- Catches a tool chest's drawer on a sliding lock bar behind it.
- Datum: y = 0 at the outer face of the drawer's back, rearward positive; z = 0 at the bar's catching edge when locked; x = 0 at the bar's middle.
- Bar: 1.2 mm thick, front face at y = 6.9. Its window is 10 mm wide and open from z = 0 down to -24. A spring holds it down with 5 N; the lid raises it 11 mm.
- A fixed guide ahead of the bar starts at y = 5.6. Its window is 10 mm wide, from z = -12.5 to 7.5.
- The case's back is at y = 24.6.
- It must lock with the drawer 2 mm short of home, and when the drawer is pushed in after the bar has dropped.
- Pull: 110 N, a full drawer hanging on it.
- Two per chest: 100,000 a year.

The bar's rear face is at y = 8.1, so I put the barb's catching face at 11.1. The 3 mm between them lets the drawer lock 2 mm short of home. The barb stands 5 mm above the bar's edge, and the raised bar clears it by 6 mm.

A 30° ramp behind the barb lifts the bar when the drawer comes late. It ends at y = 23.4, just short of the case's back.

The part is one piece of 2 mm DC01. A 62 x 30 mm plate spreads the pull over the drawer's thin back, where it is spot welded. The hook is cut free from the plate's own middle and turned up on edge, so it needs no second piece.

The neck is 8.5 mm high. With the pull about 8 mm above its centre, it sees roughly 45 MPa.

One progressive die makes it, and it is powder coated with the drawer.

CAD program (CadQuery, mm):

```python
"""Striker. Plate behind the drawer's closed back, with a hook turned out of its middle; z = 0 is the bar's catching edge.
A drawer that is shut after the lid lifts the bar by the barb's ramp."""

from math import radians, tan
import cadquery as cq

Y = 109
T = 0.7                                           # panel sheet, and the inside radius of its bends
FACE = Y - T                                      # outer face of the case's back
INSIDE = FACE - T
RELIEF = 1
PAN_BACK = 83
GUIDE_T = 1
GUIDE_D = 19
BAR_T = 1.2
BAR_PLAY = 0.3
BAR_Y = INSIDE - GUIDE_D + GUIDE_T + BAR_PLAY     # the bar's front face
STRIKER_T, STRIKER_R, STRIKER_W, STRIKER_H = 2, 1.2, 62, 30
BARB_H, BARB_GAP, BARB_RAMP, HOOK_UNDER, HOOK_NECK = 5, 3, 30, 10, 1.5   # a drawer locks even if it stands 2 short of home

half, root, gap = STRIKER_T / 2, STRIKER_T + STRIKER_R + RELIEF, 2.5
barb = BAR_Y + BAR_T + BARB_GAP - PAN_BACK
nose = barb + 1 + (BARB_H + HOOK_NECK) / tan(radians(BARB_RAMP))
middle = (BARB_H - HOOK_UNDER) / 2

plate = (
    cq.Workplane("XY", origin=(0, half, middle))
    .box(STRIKER_W, STRIKER_T, STRIKER_H)
    .edges("|Y").fillet(3)
)
window = (
    cq.Workplane("XY", origin=(root - nose / 2 - gap, half, middle))
    .box(nose + 2 * gap, STRIKER_T, BARB_H + HOOK_UNDER + 2 * gap)
    .edges("|Y").fillet(1)
)
bend = (
    cq.Workplane("XY", origin=(0, 0, -HOOK_UNDER))
    .moveTo(root, 0)
    .lineTo(half + STRIKER_R, 0)
    .tangentArcPoint((-half, STRIKER_T + STRIKER_R), relative=False)
    .lineTo(-half, root)
    .lineTo(half, root)
    .lineTo(half, STRIKER_T + STRIKER_R)
    .tangentArcPoint((half + STRIKER_R, STRIKER_T), relative=False)
    .lineTo(root, STRIKER_T)
    .close()
    .extrude(BARB_H + HOOK_UNDER)
)
hook = (
    cq.Workplane("YZ")
    .polyline([(root, -HOOK_UNDER), (nose, -HOOK_UNDER), (nose, -HOOK_NECK), (barb + 1, BARB_H), (barb, BARB_H),
               (barb, -HOOK_NECK), (root, -HOOK_NECK)])
    .close()
    .extrude(half, both=True)
)

result = plate.cut(window).union(bend).union(hook)
```
